Organists change the rotary speaker's speed with a sideways kick, without lifting the foot from the expression pedal. The shoe pushes this part outward at the top; its foot then swings inward and presses a switch.

Datum: the treadle's pivot axis at mid-width; x to the right, y toward the toe, z square to the tread.

- Treadle: left face at x = -48, tread surface at z = 27. Its skirt, z = 13 to 20, is open from y = 47 to 85; this part rests against the skirt on both sides of the gap.
- Return spring: two M3 screws at y = 55 and 77, z = 0.
- Catch: an M3 stud at y = 66, z = 9, flush outside; the part tips about z = 10, by 7.5 degrees.
- Switch plunger: 2 mm, at y = 87.7, z = -0.5.
- Kick: 100 N outward at the top.
- Shoes scuff it. Quantity: 400 a year.

Everything this part touches lies in one plane, so it is a flat plate with one fold. It is 2 mm mild steel, laser-cut, folded and powder-coated against scuffs, which needs no tooling at 400 a year.

The plate is 48 mm wide, from y = 42 to 90. That overlaps the skirt by 5 mm on each side of the gap, so it rests square, and it also covers the switch plunger. It reaches down to z = -5, below the screws and the plunger.

The top stands at z = 43, 16 mm above the tread, where the side of a shoe meets it. There the sheet turns 8.5 mm inward over the treadle. The fold stiffens the upper edge, and the lip's corners are rounded to 2 mm.

The weakest section is at the stud's 3 mm hole. A 100 N kick on the lip, 33 mm higher, gives 110 MPa there (3,300 N mm / 30 mm³), under half the steel's yield. Two 3.4 mm holes clear the spring's screws.

CAD program (FreeCAD, mm):

```python
"""Paddle."""

import math

import FreeCAD as App
import Part
from FreeCAD import Vector

THICK = 2
TREADLE_W = 96
PADDLE_Y, PADDLE_L, PADDLE_LOW, PADDLE_TOP, PADDLE_LIP = 66, 48, -5, 43, 8.5
PADDLE_SCREWS = (PADDLE_Y - 11, PADDLE_Y + 11)
PADDLE_SCREW_Z = 0
CATCH_Z = 9
PADDLE_X = -TREADLE_W / 2 - THICK


def holes(d, places):
    return [
        Part.makeCylinder(d / 2, THICK, Vector(PADDLE_X, y, z), Vector(1, 0, 0))
        for y, z in places
    ]


top = PADDLE_TOP - 2 * THICK
bend_x, lip_x = PADDLE_X + 2 * THICK, PADDLE_X + PADDLE_LIP
side_y = PADDLE_Y - PADDLE_L / 2


def bend(r):
    m = r * math.sqrt(0.5)
    return Part.Arc(
        Vector(bend_x - r, side_y, top),
        Vector(bend_x - m, side_y, top + m),
        Vector(bend_x, side_y, top + r),
    ).toShape()


lip = Part.makePolygon([
    Vector(bend_x, side_y, PADDLE_TOP),
    Vector(lip_x, side_y, PADDLE_TOP),
    Vector(lip_x, side_y, PADDLE_TOP - THICK),
    Vector(bend_x, side_y, PADDLE_TOP - THICK),
])
plate = Part.makePolygon([
    Vector(PADDLE_X + THICK, side_y, top),
    Vector(PADDLE_X + THICK, side_y, PADDLE_LOW),
    Vector(PADDLE_X, side_y, PADDLE_LOW),
    Vector(PADDLE_X, side_y, top),
])
profile = Part.Wire([bend(2 * THICK)] + lip.Edges + [bend(THICK)] + plate.Edges)
paddle = Part.Face(profile).extrude(Vector(0, PADDLE_L, 0))

# the short edges at the foot of the plate and at the end of the lip
corners = [
    e for e in paddle.Edges
    if abs(e.Length - THICK) < 1e-6
    and (
        abs(e.CenterOfMass.z - PADDLE_LOW) < 1e-6
        or abs(e.CenterOfMass.x - lip_x) < 1e-6
    )
]
paddle = paddle.makeFillet(2, corners)
paddle = paddle.cut(holes(3.4, [(y, PADDLE_SCREW_Z) for y in PADDLE_SCREWS]))
paddle = paddle.cut(holes(3, [(PADDLE_Y, CATCH_Z)]))  # for a flush stud under the paint

result = paddle
Part.show(result)
```
